- Links the piston of a small gripper to the wedge that moves its jaws; 4,000 a year.
- Datum: the piston's seat. The wedge's seat is 23.1 mm above it.
- Each seat has a square spigot, 7.94 across flats, corners 1.5, 2.5 high.
- An M6 screw runs through from piston to wedge, tightened to 8 N m. A 6 × 1 O-ring round it, just beyond the piston's spigot, must keep air out of the rod.
- The rod slides 14.8 mm in a 12 mm hole in anodised aluminium, 7.8 long, past an 11.5 × 1.5 O-ring.
- Force: 1.2 kN either way. Air up to 8 bar, PTFE grease.

A seal and a plain hole both run on this surface, so it must be hard, smooth and free of rust. Stainless 420 is turned from bar, hardened, ground to 11.94 and polished. That leaves 0.06 in the hole before the housing is anodised.

The middle is bored 6.4 for the screw. An 8 mm square socket is milled in each end; with the spigots it keeps piston and wedge in line and roughly square to each other. The sockets are 3.1 deep, so 0.6 remains beyond the spigot. There a conical floor, 7.8 across, squeezes the O-ring against screw and spigot.

Both ends are alike, so the rod can't go in the wrong way round.

The weakest place is the ring left at each end, about 30 mm² after its chamfers. The screw's preload of some 6.7 kN puts 220 MPa on it, which hardened steel bears easily. Lead-ins outside protect the seal during fitting.

CAD program (build123d, mm):

```python
"""Piston rod."""

import math
from build123d import *

LEAD_IN = 0.3
DRILL_POINT, TWIST_POINT = 140, 118
WEDGE_Z = 52.8
WEB_HEIGHT = 6.2
GUIDE_PLAY = 0.06  # of the rod in its hole; 0.035 is left after the housing is anodised
ROOF_Z = 26
PISTON_HOLE = 6.4
SOCKET, SOCKET_R, SOCKET_DEPTH, SPIGOT_HEIGHT = 8, 1.5, 3.1, 2.5
SCREW_SEAL_SEAT = 7.8
ROD_HOLE, ROD_LEAD = 12, 0.6
ROD_D = ROD_HOLE - GUIDE_PLAY
ROD_Z = ROOF_Z - SPIGOT_HEIGHT
ROD_LENGTH = WEDGE_Z - WEB_HEIGHT - ROD_Z


def point_length(d, angle=DRILL_POINT):
    return d / 2 / math.tan(math.radians(angle / 2))


def facing(at, normal):
    """The place of a hole or screw on a face with this outward normal."""
    return Plane(origin=at, x_dir=(0, 0, 1) if normal[0] else (1, 0, 0), z_dir=normal).location


def turned(outline):
    """A solid of revolution about Z from (r, z) points."""
    with BuildPart() as solid:
        with BuildSketch(Plane.XZ):
            Polygon(*outline, align=None)
        revolve(axis=Axis.Z)
    return solid.part


def drilled(d, depth, angle=DRILL_POINT):
    return turned([(0, 0), (0, -depth - point_length(d, angle)), (d / 2, -depth), (d / 2, 0)])


with BuildPart() as rod:
    with BuildSketch(Plane.XZ):
        Polygon((PISTON_HOLE / 2, 0), (ROD_D / 2 - LEAD_IN, 0), (ROD_D / 2, ROD_LEAD), (ROD_D / 2, ROD_LENGTH - ROD_LEAD),
                (ROD_D / 2 - LEAD_IN, ROD_LENGTH), (PISTON_HOLE / 2, ROD_LENGTH), align=None)
    revolve(axis=Axis.Z)

    # Both ends are alike
    for end in (facing((0, 0, 0), (0, 0, -1)), facing((0, 0, ROD_LENGTH), (0, 0, 1))):
        for grow, depth, taper in ((0, SOCKET_DEPTH, 0), (LEAD_IN, 2 * LEAD_IN, 45)):
            with BuildSketch(Plane(end).reverse()):
                RectangleRounded(SOCKET + 2 * grow, SOCKET + 2 * grow, SOCKET_R + grow)
            extrude(amount=depth, taper=taper, mode=Mode.SUBTRACT)
        with Locations(end):
            add(drilled(SCREW_SEAL_SEAT, SOCKET_DEPTH, TWIST_POINT), mode=Mode.SUBTRACT)

result = rod.part
```
